- Two jobs: carry the output of a potentiometer's wiper to the circuit board, and keep the unsoldered part from falling out of that board.
- Datum: shaft axis; wafer's printed face z = 0; board towards -x.
- Board hole: 1 mm, centred at y 0, z 0.125. Board face at x -6.5, far face at x -8.1.
- Wafer hole: plated, 0.8 mm, at x -4.65, y 0, through 0.4 mm of laminate; soldered.
- Housing resin surrounds the terminal from the wafer to x -6.2.
- Terminals on both sides have metal from y ±0.95 outwards. Their pins, 0.9 mm wide and 0.25 mm thick, stand in 1 mm holes of their own, also centred at z 0.125, so the unsoldered part can shift 0.093 mm either way along z.
- Signal current only; pushed in by hand or machine.
- Annual need: 4,000,000.

Holding the board calls for a pin that springs, so the pin itself is bent and no clip is added. It is stamped from 0.25 mm C260 brass and tinned.

The kink starts at x -7.5 and rises about 0.4 mm, with its crest at x -8.3. That is 0.2 mm beyond the board's far face, so the crest snaps out underneath. From there the pin slopes back to its own line at the tip, which eases it into the hole. A width of 0.65 mm leaves room in the round 1 mm hole for the bent part to pass. The tip, at x -10, is narrowed to 0.3 mm.

Inside the resin a head 1.1 mm wide gives shoulders that resist the push of insertion. It stays 0.4 mm from the metal on each side. Beyond it a 0.5 mm tang passes through the wafer and folds flat on its back, with an inside radius of 0.2 mm to suit 0.4 mm of laminate.

CAD program (CadQuery, mm):

```python
"""Centre terminal."""

import math
import cadquery as cq

BOARD_X = -6.5
PIN_W = 0.9
PIN_T = 0.25
PIN_L = 3.5
POINT_W, POINT_L = 0.3, 0.6
KINK_W, KINK_START, KINK_X, KINK_H = 0.65, -7.5, -8.3, 0.4  # springs 0.03 in its hole, and snaps out under a 1.6 board
HEAD_X, HEAD_L, HEAD_SIDE = -5.8, 0.7, 0.55
CLINCH_X = -4.65
TANG_W = 0.5
TANG_FOOT = 0.6
PIN_TIP_X = BOARD_X - PIN_L
HOOK_X = CLINCH_X - PIN_T
KINK = [(x, PIN_T / 2 + rise) for x, rise in ((HEAD_X + HEAD_L, 0), (KINK_START, 0), (KINK_X, KINK_H), (PIN_TIP_X + PIN_T / 5, 0))]
WAFER_T = 0.4
BEND_R = WAFER_T / 2


def terminal_plan(height, tip_x=PIN_TIP_X):
    """Pointed pin and the head that locks it in the resin."""
    half = KINK_W / 2
    point = (
        cq.Workplane("XY")
        .polyline([(tip_x, POINT_W / 2), (tip_x, -POINT_W / 2), (tip_x + POINT_L, -half), (HEAD_X, -half),
                   (HEAD_X, half), (tip_x + POINT_L, half)])
        .close()
        .extrude(height)
        .edges("|Z").edges(">>X[1]").fillet(PIN_W)
    )
    head = (
        cq.Workplane("XY")
        .center(HEAD_X + HEAD_L / 2, 0)
        .rect(HEAD_L, 2 * HEAD_SIDE)
        .extrude(height)
    )
    return point.union(head)


def kinked_strip():
    """Strip of the pin's thickness along KINK, with rounded bends."""
    tilts = [math.atan2(z1 - z0, x0 - x1) for (x0, z0), (x1, z1) in zip(KINK, KINK[1:])]
    upper, lower = [], []
    for (x, z), before, after in zip(KINK, tilts[:1] + tilts, tilts + tilts[-1:]):
        mitre = PIN_T / 2 / math.cos((after - before) / 2)
        dx = mitre * math.sin((before + after) / 2)
        dz = mitre * math.cos((before + after) / 2)
        upper.append((x + dx, z + dz))
        lower.append((x - dx, z - dz))

    strip = cq.Workplane("XZ").polyline(upper + lower[::-1]).close().extrude(PIN_W, both=True)
    for (x, z), bend_r in (
        (upper[1], BEND_R),
        (lower[1], BEND_R + PIN_T),
        (upper[2], BEND_R + PIN_T),
        (lower[2], BEND_R),
    ):
        strip = strip.edges("|Y").edges(cq.selectors.NearestToPointSelector((x, 0, z))).fillet(bend_r)
    return strip


pin = terminal_plan(PIN_T + KINK_H).intersect(kinked_strip())

tang = (
    cq.Workplane("XZ")
    .moveTo(HEAD_X + HEAD_L, 0)
    .lineTo(HOOK_X, 0)
    .threePointArc((HOOK_X + BEND_R, -BEND_R), (HOOK_X, -2 * BEND_R))
    .lineTo(HOOK_X - TANG_FOOT, -2 * BEND_R)
    .lineTo(HOOK_X - TANG_FOOT, -2 * BEND_R - PIN_T)
    .lineTo(HOOK_X, -2 * BEND_R - PIN_T)
    .threePointArc((HOOK_X + BEND_R + PIN_T, -BEND_R), (HOOK_X, PIN_T))
    .lineTo(HEAD_X + HEAD_L, PIN_T)
    .close()
    .extrude(TANG_W / 2, both=True)
)

result = pin.union(tang)
```
